- The turning face of a small rotary table, which also guides the upper side of its roller row. Datum: rollers' plane, z = 0.
- Customer's tooling at z 23.5: 70 h7 outside; on a 63 mm circle, six M4 at 60° steps from 0°, 5 H7 holes at 30° and 210°, and M3 at 150°.
- Rollers: 28, 5.5 x 5.3 mm, on a 49.6 mm circle, axes at ±45°.
- Lower race ring: meets z = 0 and grips the outside up to z 2. Sixteen M3 screws and two 3 mm pins (170°, 350°) come up on a 63.5 mm circle, every 20° from 10°, the screws reaching z 9.3 and the pins z 3.5.
- Fixed sleeve inside: 48.98 mm up to z 5, then 45 mm.
- Seals: 45 x 56 x 7 inside, from z 11.5; 70 x 82 x 7 outside, at z 2.5 to 9.5.
- Worst load: 369 N m tilt or 3,800 N; 40 N m torque.
- 1,200 a year.

One piece serves as tool face, seal track and race, so no joint between them adds run-out. It is turned from 16MnCr5 tube, drilled and tapped soft, case-hardened at the lower end and ground.

The 45° flank starts at z = 0 and ends at a 50.2 mm bore, 0.6 mm clear of the sleeve all round. The M3 holes are plain for the first 5.5 mm, where the case lies, and threaded beyond it. The screws then engage 3.8 mm of tough thread.

A recess 56 mm wide and 12 deep seats the inner seal. With the 70 mm outside it leaves a 7 mm wall. The M4 holes run down its middle, with 1.5 mm on either side of the thread. They are threaded 8 mm deep and stand 10° away from the nearest M3 holes below, so the two sets pass each other.

The part in build123d (millimetres):

```python
"""Output ring. The table, with the upper flank of the outer race. Origin in the rollers' plane."""

from math import cos, hypot, radians, sin, sqrt, tan
from build123d import *

LEAD = 0.5  # lead-in of bores, spigots and seats
SINK = 0.3  # chamfer at the mouth of a tapped or reamed hole
ROOT_R = 0.5  # inside corners of hardened pieces
POINT = 118  # drill point
TAP_DRILL = {3: 2.5, 4: 3.3}
TAP_ROOM = 2  # drilled beyond a blind thread
GEAR_PIN = 3
TIGHT = 0.02  # a dowel is pressed into one of its holes
GEAR_PIN_FREE = GEAR_PIN + TIGHT
ROW_Z = 20.5  # the rollers' plane, over the mounting face
ROW_D = 49.6
ROLLER_D = 5.5
VEE = ROLLER_D / sqrt(2)  # from the rollers' circle to the point of each vee
RACE_GAP = 0.6  # it leaves the flank longer than a roller's straight part
RACE_OUT_D = ROW_D + RACE_GAP
RING_D, TABLE_Z, RING_EDGE = 70, 44, 0.8
RING_H = TABLE_Z - ROW_Z
RECESS_D = 56
RECESS_DEPTH = 12
TABLE_PCD = 63
TABLE_HOLES = 6  # M4
TABLE_PIN_D, TABLE_PIN_ANGLES, TABLE_PIN_EDGE = 5, (30, 210), 0.2  # H7 for ISO 8734 pins
FLAG_ANGLE = 150  # M3 for a home flag
TABLE_TAP, TABLE_PIN_DEPTH, FLAG_TAP = 8, 6, 6
BOLT_ANGLES = range(10, 360, 20)  # the places for screws and dowels under the ring
BOLT_PCD, BOLT_CLEAR = 63.5, 3.2  # ISO 273 fine
RACE_SCREW_ANGLES = (50, 110, 230, 290)
GEAR_PIN_ANGLES = (170, 350)
GEAR_SCREW_ANGLES = [a for a in BOLT_ANGLES if a not in RACE_SCREW_ANGLES + GEAR_PIN_ANGLES]
HARD_DEPTH = 5.5  # race and seal track are hard up to here, and the threads begin beyond
RING_TAP, RING_PIN_DEPTH = 10.5, 5


def circle_points(d, angles):
    return [(d / 2 * cos(radians(a)), d / 2 * sin(radians(a))) for a in angles]


TABLE_SCREWS = circle_points(TABLE_PCD, [360 / TABLE_HOLES * k for k in range(TABLE_HOLES)])
TABLE_PINS = circle_points(TABLE_PCD, TABLE_PIN_ANGLES)
FLAG_HOLE = circle_points(TABLE_PCD, [FLAG_ANGLE])
GEAR_SCREWS = circle_points(BOLT_PCD, GEAR_SCREW_ANGLES)
RACE_SCREWS = circle_points(BOLT_PCD, RACE_SCREW_ANGLES)
GEAR_PINS = circle_points(BOLT_PCD, GEAR_PIN_ANGLES)


def from_above(points, z):
    """Places of holes that go down from height z."""
    return Locations(*[Location((x, y, z)) for x, y in points])


def from_below(points, z):
    """Places of holes that go up from height z."""
    return Locations(*[Location((x, y, z), (180, 0, 0)) for x, y in points])


def round_corners(section, *corners, radius=ROOT_R):
    """Rounds those corners of the section that is being drawn."""
    fillet([v for v in section.vertices() if any(hypot(v.X - r, v.Y - z) < 0.001 for r, z in corners)], radius)


def hole_form(d, depth, mouth=0.0, drill=None, beyond=0.0):
    """What a hole takes away, down from z = 0: chamfered mouth, full size to depth, then the drill's own size and point."""
    outline = [(0, 0), (d / 2 + mouth, 0), *([(d / 2, -mouth)] if mouth else []), (d / 2, -depth)]
    if drill:
        end = depth + beyond
        outline += [*([(drill / 2, -depth), (drill / 2, -end)] if beyond else []), (0, -end - drill / 2 / tan(radians(POINT / 2)))]
    else:
        outline.append((0, -depth))
    with BuildPart(mode=Mode.PRIVATE) as form:
        with BuildSketch(Plane.XZ):
            Polygon(*outline, align=None)
        revolve(axis=Axis.Z)
    return form.part


def tapped(size, depth):
    return hole_form(size, depth, SINK, TAP_DRILL[size], TAP_ROOM)


def reamed(d, depth, mouth=SINK):
    return hole_form(d, depth, mouth, round(d - 0.2, 1), 1)


r, bore, recess, floor = RING_D / 2, RACE_OUT_D / 2, RECESS_D / 2, RING_H - RECESS_DEPTH
with BuildPart() as ring:
    with BuildSketch(Plane.XZ) as section:
        Polygon((ROW_D / 2 + VEE, 0), (r - LEAD, 0), (r, LEAD), (r, RING_H - RING_EDGE), (r - RING_EDGE, RING_H),
                (recess + RING_EDGE, RING_H), (recess, RING_H - RING_EDGE), (recess, floor), (bore, floor),
                (bore, VEE - RACE_GAP / 2), align=None)
        round_corners(section, (recess, floor))
    revolve(axis=Axis.Z)
    with from_above(TABLE_SCREWS, RING_H):
        add(tapped(4, TABLE_TAP), mode=Mode.SUBTRACT)
    with from_above(TABLE_PINS, RING_H):
        add(reamed(TABLE_PIN_D, TABLE_PIN_DEPTH, TABLE_PIN_EDGE), mode=Mode.SUBTRACT)
    with from_above(FLAG_HOLE, RING_H):
        add(tapped(3, FLAG_TAP), mode=Mode.SUBTRACT)
    with from_below(GEAR_SCREWS + RACE_SCREWS, 0):
        add(tapped(3, RING_TAP), mode=Mode.SUBTRACT)
        Hole(BOLT_CLEAR / 2, HARD_DEPTH)
    with from_below(GEAR_PINS, 0):
        add(reamed(GEAR_PIN_FREE, RING_PIN_DEPTH), mode=Mode.SUBTRACT)

result = ring.part
```
